This body holds the drive of a robot joint and carries the next link at its side. From the joint's output face, which lies 9.7 mm ahead of this body's own end, it takes along the axis a slide ring of 146 mm bore at 3.7 to 10.5 mm, which shuts the seam over the body's lip, a 143 mm lip seal at 12.2 to 18.2 mm, a 142 mm gear against a shoulder at 50 with twelve M5 screws on a 132 mm circle, a 97 mm bearing shield at 50 to 53, a 95 mm stator at 61 to 106, a 37 mm bearing at 111 to 118, a 5 mm brake pin at 102.5 to 118.5 with a 7 mm long spring under it, at radius 51.5, 240° round from the link (anticlockwise, seen from the cap), and six M4 board posts on a 129 mm circle at 136 (two at 133.5); a cap, slanted 20°, closes it at 143. The link's face lies 86.7 mm from the axis at height 89.3, with a 118 mm spigot and ten M6 screws on a 132 mm circle. The link is seated under their heads by a 10° twist. An M3 alignment screw through the port's wall, 4 mm behind the face and toward the cap, locks it, and a 3 mm guide pin on the screws' circle, 181° anticlockwise from there as one faces the port, leads it. Neighbours are 149 mm across, torque reaches 550 Nm when the brake slips, splashes must stay out, and 6,000 are made a year.

Two crossing barrels with a tube inside would waste most of a solid block, and 6,000 a year pay for a metal mould. Gravity casting in A356 lets risers feed the thick screw bosses.

The barrel's wall is 3 mm at the rim's highest point and thickens toward the bulkhead, because the cavities have 1.2° of draft. A 5 mm bulkhead behind the gear's shoulder carries the motor tube, and eleven ribs, 2.7 mm wide at the top, brace that tube on the bulkhead and, away from the port, tie it to the barrel. The gear's threads run into bosses behind the bulkhead.

Gear, shield, stator and rear bearing must share one axis, so all their seats are bored from the output end. Machined faces carry 1.2 mm of stock.

The side port is as wide as the barrel, since its ten screws need the full 149 mm. The blend between them is tight in the crotch, 6 mm, and widens toward the flanks. A 16 mm window in the motor tube lets the leads out. The brake pin's guide is bored straight into a cast boss.

CAD program (CadQuery, mm):

```python
"""Large housing."""

from math import cos, pi, radians, sin, sqrt, tan
import cadquery as cq

R = 74.5
PORT_Z = 89.3
PORT_X = 86.7
CROTCH = 6  # blend between barrel and port, where it is tightest
FLANGE_T = 3.5
MOUTH = 10.5  # where the barrel begins
RIM = 143  # middle of the slanted rim
CROWN = 176
POST_R = 64.5
POST_M = 4
POST_STUD = 10  # male end of a board post
CAP_POSTS = (30, 90, 150, 210, 270, 330)  # angle
WALL = 3
STOCK = 1.2  # on the casting's machined faces
WEB = 5  # bulkhead and rear wall
BOLTS = 10  # coupling
BOLT_M = 6
BOLT_L = 14
BOLT_R = 66
WASHER_T = 1.6
PILOT_R = 59  # spigot and seal hub
GEAR_R = 71
SPLINE_Z = (9.5, 23.5)
SHOULDER = 50  # seat of the gear
GEAR_M = 5
GEAR_SCREW_R = 66
GEAR_SCREW_L = 35
STATOR_R = 47.5
STACK = (61, 106)  # laminations
LEAD_POCKET = 12  # in the end winding
LEAD_HOLE = 16
DECK = 119.5  # back of the motor's rear wall
BEARING = (25, 37, 7)
BRAKE_AT = 240
BOARD = 136
HEAT_POSTS = (270, 330)  # these posts clamp the heat plate to their bosses
SLANT = 20
FLANK_BLEND = 0.45
DRAFT, RIB = 1.2, 2.7
LIP = 0.8
BAND_T = 1
SLIDE_T = 0.5
PILOT_DEPTH = 7
GUIDE_AT = 181
GUIDE_D = 3
GUIDE_DEPTH = 6
ALIGN_Z = 4
ALIGN_SPOT = 6.2
ALIGN_HOLE = 3.2
LEAD_IN = 0.4
SEAT_FIT = 0.008
GEAR_SCREWS = 12
SHIELD_T = 3
PIN_D = 5
PIN_L = 16
PIN_SINK = 1
PIN_SPOT = 13
PIN_MOUTH = 6.2
SPRING_L = 7
SPRING_POCKET = 4.8
LEAD_Y = -9
HEAT_T = 2.5
PITCH = {4: 0.7, 5: 0.8, 6: 1}

# The port's coupling face: z points out of it, x to its alignment screw's hole, toward the cap.
PORT = cq.Plane((PORT_X, 0, PORT_Z), (0, 0, 1), (1, 0, 0))

START = MOUTH - LIP
SEAL_TOP = SPLINE_Z[1] - GEAR_M - 0.3
REAR_BEARING_Z = DECK - 1.5 - BEARING[2]
SLIDE_R = R - BAND_T - SLIDE_T  # radius of the slide ring's seat on the lip
BRAKE_R = STATOR_R + 4
BOLT_THREAD = round(BOLT_L - FLANGE_T - WASHER_T + 1.7 * PITCH[BOLT_M], 1)
GEAR_THREAD = round(SPLINE_Z[1] + GEAR_SCREW_L - SHOULDER + 1.7 * PITCH[GEAR_M], 1)
BOLT_ANGLES = [(k + 0.5) * 360 / BOLTS for k in range(BOLTS)]
GEAR_ANGLES = [k * 360 / GEAR_SCREWS for k in range(GEAR_SCREWS)]


def polar(r, angle):
    return r * cos(radians(angle)), r * sin(radians(angle))


def lean(depth, angle=DRAFT):
    return depth * tan(radians(angle))


def wall_r(z):
    """Inside of the barrel behind the bulkhead."""
    return R - WALL - lean(RIM + lean(R, SLANT) - z)


def lead_window():
    """Centre of the window for the motor leads. It is sunk in the wall of the motor tube, so that its edges are blunt and stand clear of them."""
    lead_x = sqrt((STATOR_R - 1) ** 2 - LEAD_Y ** 2) - LEAD_POCKET / 2
    return lead_x + LEAD_HOLE / 2, LEAD_Y


def boss_z(angle):
    """The faced top of a boss under the board."""
    return BOARD - (HEAT_T if angle in HEAT_POSTS else 0)


def turned(points):
    """A round piece from the corners of its half section: (r, z) or (r, z, radius)."""
    path = cq.Workplane("XZ").moveTo(*points[0])
    for before, (r, z, *radius), after in zip(points, points[1:], points[2:] + points[:1]):
        if not radius:
            path = path.lineTo(r, z)
            continue
        corner = cq.Vector(r, z)
        back, on = ((cq.Vector(*p[:2]) - corner).normalized() for p in (before, after))
        leg = radius[0] / tan(back.getAngle(on) / 2)
        a, b = corner + back * leg, corner + on * leg
        path = path.lineTo(a.x, a.y).tangentArcPoint((b.x, b.y), relative=False)
    return path.close().revolve(360, (0, 0), (0, 1))


def tapped(m, thread):
    """A tapped hole under z = 0, with the drilled hole below its thread."""
    core, depth = (m - PITCH[m]) / 2, thread + 2 * PITCH[m]
    return turned([(0, 0), (m / 2, 0), (m / 2, -thread), (core, -thread), (core, -depth), (0, -depth - lean(core, 20))])


def reamed(d, depth):
    """A reamed blind hole under z = 0, with the drilled hole below it."""
    core = d / 2 - 0.1
    return turned([(0, 0), (d / 2, 0), (d / 2, -depth), (core, -depth), (core, -depth - 0.6), (0, -depth - 0.6 - lean(core, 20))])


def coupling_holes():
    """What a coupling face takes: pilot bore, bolt threads, guide pin hole and the alignment screw's hole."""
    holes = turned([(0, 0), (PILOT_R + LEAD_IN, 0), (PILOT_R, -LEAD_IN), (PILOT_R, -PILOT_DEPTH), (0, -PILOT_DEPTH)])
    bolt = tapped(BOLT_M, BOLT_THREAD)
    for angle in BOLT_ANGLES:
        holes = holes.union(bolt.translate((*polar(BOLT_R, angle), 0)))
    holes = holes.union(reamed(GUIDE_D, GUIDE_DEPTH).translate((*polar(BOLT_R, GUIDE_AT), 0)))
    # The alignment screw goes through the port's wall into the spigot, so that a mated coupling can't twist back.
    seat = cq.Workplane("YZ", origin=(R - 0.5, 0, -ALIGN_Z))
    holes = holes.union(seat.circle(ALIGN_HOLE / 2).extrude(-(R - PILOT_R)))
    holes = holes.union(seat.circle(ALIGN_SPOT / 2).extrude(8))
    return cq.Workplane(obj=holes.val().moved(PORT.location))


def rib(inner, outer, width, height, angle, z, draft=DRAFT):
    """A drafted rib with round ends, pointing outward at angle and standing on z; the sizes are those of its top."""
    grow = 2 * lean(height, draft)
    return (
        cq.Workplane(origin=(0, 0, z))
        .transformed(rotate=(0, 0, angle))
        .center((inner + outer) / 2, 0)
        .slot2D(outer - inner + grow, width + grow)
        .extrude(height, taper=draft)
    )


def blend(y_side, z_side, tight, wide, steps=24):
    """A quarter of the blend: arcs across the crotch, whose radius grows from tight to wide."""
    rows = []
    for i in range(steps + 1):
        t = i / steps * pi / 2
        a, y, radius = R * cos(t), R * sin(t), wide + (tight - wide) * cos(t)
        row = []
        for j in range(steps + 1):
            u = j / steps * pi / 2
            row.append(cq.Vector(a + radius * (1 - cos(u)), y_side * y, z_side * (a + radius * (1 - sin(u)))))
        rows.append(row)
    return cq.Face.makeSplineApprox(rows, tol=1e-4, minDeg=3, maxDeg=8)


def tee():
    """Barrel and port, both overlong, with a blend that is tight in the crotch and widens toward the flanks."""
    tight, wide, far = CROTCH, FLANK_BLEND * R, R + 70
    slope = (R + tight - wide) / R
    over = R + 1
    reach = wide + slope * over
    notch = (
        cq.Workplane("XZ", origin=(0, over, 0))
        .polyline([(0, -wide), (over, -reach), (over, reach), (0, wide)])
        .close()
        .extrude(2 * over)
    )
    barrel = cq.Workplane(origin=(0, 0, -far)).circle(R).extrude(2 * far).cut(notch, clean=False)
    stub = cq.Workplane().circle(R).extrude(far).rotate((0, 0, 0), (0, 1, 0), 90)
    for side in (1, -1):
        end = (
            cq.Workplane("XZ")
            .polyline([(-1, -over), (reach, -over), (wide, 0), (reach, over), (-1, over)])
            .close()
            .extrude(side * over)
        )
        stub = stub.cut(end, clean=False)
    faces = barrel.faces("%CYLINDER or |Z").vals() + stub.faces("%CYLINDER or |X").vals()
    middle = wide * (1 - sqrt(0.5))
    for y_side in (1, -1):
        for z_side in (1, -1):
            faces.append(blend(y_side, z_side, tight, wide))
        flank = (
            cq.Workplane("XZ", origin=(0, y_side * R, 0))
            .moveTo(0, wide)
            .lineTo(0, -wide)
            .threePointArc((middle, -middle), (wide, 0))
            .threePointArc((middle, middle), (0, wide))
            .close()
        )
        faces.append(cq.Face.makeFromWires(flank.val()))
    # sewn at a thousandth of the size, so that the fixed sewing tolerance spans the spline faces' edges
    shell = cq.Shell.makeShell([face.scale(0.001) for face in faces]).scale(1000)
    return cq.Workplane(obj=cq.Solid.makeSolid(shell)).translate((0, 0, PORT_Z))


def skin():
    """The outside of the housing, from its end face to the slanted rim and the port's coupling face."""
    back = -R - 10
    room = (
        cq.Workplane("XZ", origin=(0, R + 10, 0))
        .polyline([(back, START), (PORT_X, START), (PORT_X, RIM + lean(PORT_X, SLANT)), (back, RIM + lean(back, SLANT))])
        .close()
        .extrude(2 * (R + 10))
    )
    return tee().intersect(room)


def port_room(floor):
    """The hollow of the port between its bosses. Above floor it opens into the barrel"""
    depth, mouth, top = PORT_X - 0.4 * R, R - WALL - 0.5, CROWN + 20
    room = cq.Workplane(obj=cq.Solid.makeCone(mouth - lean(depth), mouth, depth + STOCK, cq.Vector(0, 0, -depth)))
    for angle in BOLT_ANGLES:
        room = room.cut(rib(PILOT_R - STOCK, R + BOLT_M, 2 * BOLT_M + 0.5, depth + 1, angle, -depth))
    for angle in (0, GUIDE_AT):
        room = room.cut(rib(PILOT_R - STOCK, R + 3, 2 * GUIDE_D + 0.5, depth + 1, angle, -depth))
    room = cq.Workplane(obj=room.val().moved(PORT.location))
    return room.cut(turned([(0, 0), (R, 0), (R, floor), (wall_r(floor + 2), floor + 2), (wall_r(top), top), (0, top)]))


def rear_room():
    """The hollow under the cap: round the motor tube, between ribs and bosses"""
    floor, top, tube = SHOULDER + WEB, CROWN + 20, STATOR_R + WALL
    room = turned([(0, DECK), (tube, DECK), (tube + lean(DECK - floor), floor, 1.5), (wall_r(floor), floor, 1.5), (wall_r(top), top), (0, top)])
    for angle in GEAR_ANGLES:
        if 20 < angle < 340:
            room = room.cut(rib(tube - 2, R, RIB, DECK - floor - 2, angle, floor - 1))
        if angle in CAP_POSTS:
            room = room.cut(rib(POST_R - POST_M - 0.8, R + 4, 2 * POST_M + 1.6, boss_z(angle) - floor, angle, floor - 1))
        else:
            room = room.cut(rib(GEAR_SCREW_R - GEAR_M - 1, R + 4, 2 * GEAR_M + 1, GEAR_THREAD + 6 - WEB, angle, floor - 1, 3))
    brake = cq.Vector(*polar(BRAKE_R, BRAKE_AT), floor - 1)
    return room.cut(cq.Workplane(obj=cq.Solid.makeCone(4.6 + lean(DECK - floor), 4.6, DECK - floor + 1, brake)))


def board_boss(angle):
    """The round top of a screw boss, as cast, with stock for facing."""
    x, y = polar(POST_R, angle)
    top = boss_z(angle) + STOCK
    height = max(top - RIM - lean(x, SLANT), 0) + 3
    return cq.Workplane(obj=cq.Solid.makeCone(POST_M + 0.5 + lean(height), POST_M + 0.5, height, cq.Vector(x, y, top - height)))


def front_room():
    """The hollow for gear and motor, as cast"""
    start, ceiling, seat, hub = START - STOCK, DECK - WEB, BEARING[1] / 2, REAR_BEARING_Z
    gear, stator, step = GEAR_R + 0.2 - STOCK, STATOR_R + 0.2 - STOCK, SHOULDER - STOCK
    return turned([
        (0, start), (gear, start), (gear - lean(step - start), step, 1), (stator, step), (stator - lean(ceiling - step), ceiling, 1),
        (seat + 3.3, ceiling, 1), (seat + 3, hub), (seat - 1.7, hub), (seat - 2.2, DECK), (0, DECK),
    ])


def housing_bore():
    """Seats of seal, gear, shield, stator and rear bearing, all bored from the output end"""
    seat, hub = BEARING[1] / 2 - SEAT_FIT, REAR_BEARING_Z
    wide = [
        (0, START), (GEAR_R + 0.8, START), (GEAR_R + 0.5, START + 0.6), (GEAR_R + 0.5, SEAL_TOP), (GEAR_R, SEAL_TOP), (GEAR_R, SHOULDER),
        (STATOR_R + 1 + LEAD_IN, SHOULDER), (STATOR_R + 1, SHOULDER + LEAD_IN), (STATOR_R + 1, SHOULDER + SHIELD_T),
        (STATOR_R + 0.3, SHOULDER + SHIELD_T), (STATOR_R, SHOULDER + SHIELD_T + 0.3), (STATOR_R, STACK[1]), (STATOR_R - 2.5, STACK[1]), (0, STACK[1]),
    ]
    narrow = [
        (0, hub), (seat + LEAD_IN, hub), (seat, hub + LEAD_IN), (seat, DECK - 1.5),
        (seat - 1.5, DECK - 1.5), (seat - 1.5, DECK + 1), (0, DECK + 1),
    ]
    return turned(wide), turned(narrow)


def make_housing():
    housing = skin().cut(rear_room()).cut(port_room(SHOULDER + WEB))
    for angle in CAP_POSTS:
        housing = housing.union(board_boss(angle))
    housing = housing.cut(front_room())

    # turned: the lip for the slide ring, and the seats
    housing = housing.cut(turned([(SLIDE_R, 0), (R + 6, 0), (R + 6, MOUTH), (SLIDE_R, MOUTH)]))
    for bore in housing_bore():
        housing = housing.cut(bore)

    # milled: the port's coupling, the window for the motor leads, the board's bosses, threads, and the brake pin's seat and guide
    housing = housing.cut(coupling_holes())
    window = cq.Workplane(origin=(*lead_window(), DECK)).circle(LEAD_HOLE / 2).extrude(-(DECK - STACK[1] + 1))
    housing = housing.cut(window)
    gear_screw = tapped(GEAR_M, GEAR_THREAD).rotate((0, 0, 0), (1, 0, 0), 180)
    for angle in GEAR_ANGLES:
        housing = housing.cut(gear_screw.translate((*polar(GEAR_SCREW_R, angle), SHOULDER)))
    for angle in CAP_POSTS:
        top = (*polar(POST_R, angle), boss_z(angle))
        housing = housing.cut(cq.Workplane(origin=top).circle(POST_M + 1).extrude(STOCK))
        housing = housing.cut(tapped(POST_M, boss_z(angle) - BOARD + POST_STUD).translate(top))
    pin_hole = turned([
        (0, PIN_SINK), (PIN_SPOT / 2, PIN_SINK), (PIN_SPOT / 2, 0), (PIN_MOUTH / 2, 0), (PIN_D / 2, -(PIN_MOUTH - PIN_D) / 2),
        (PIN_D / 2, -PIN_L - 1), (SPRING_POCKET / 2, -PIN_L - 1), (SPRING_POCKET / 2, -PIN_L - SPRING_L), (0, -PIN_L - SPRING_L),
    ])
    return housing.cut(pin_hole.translate((*polar(BRAKE_R, BRAKE_AT), DECK - PIN_SINK)))


result = make_housing()
```
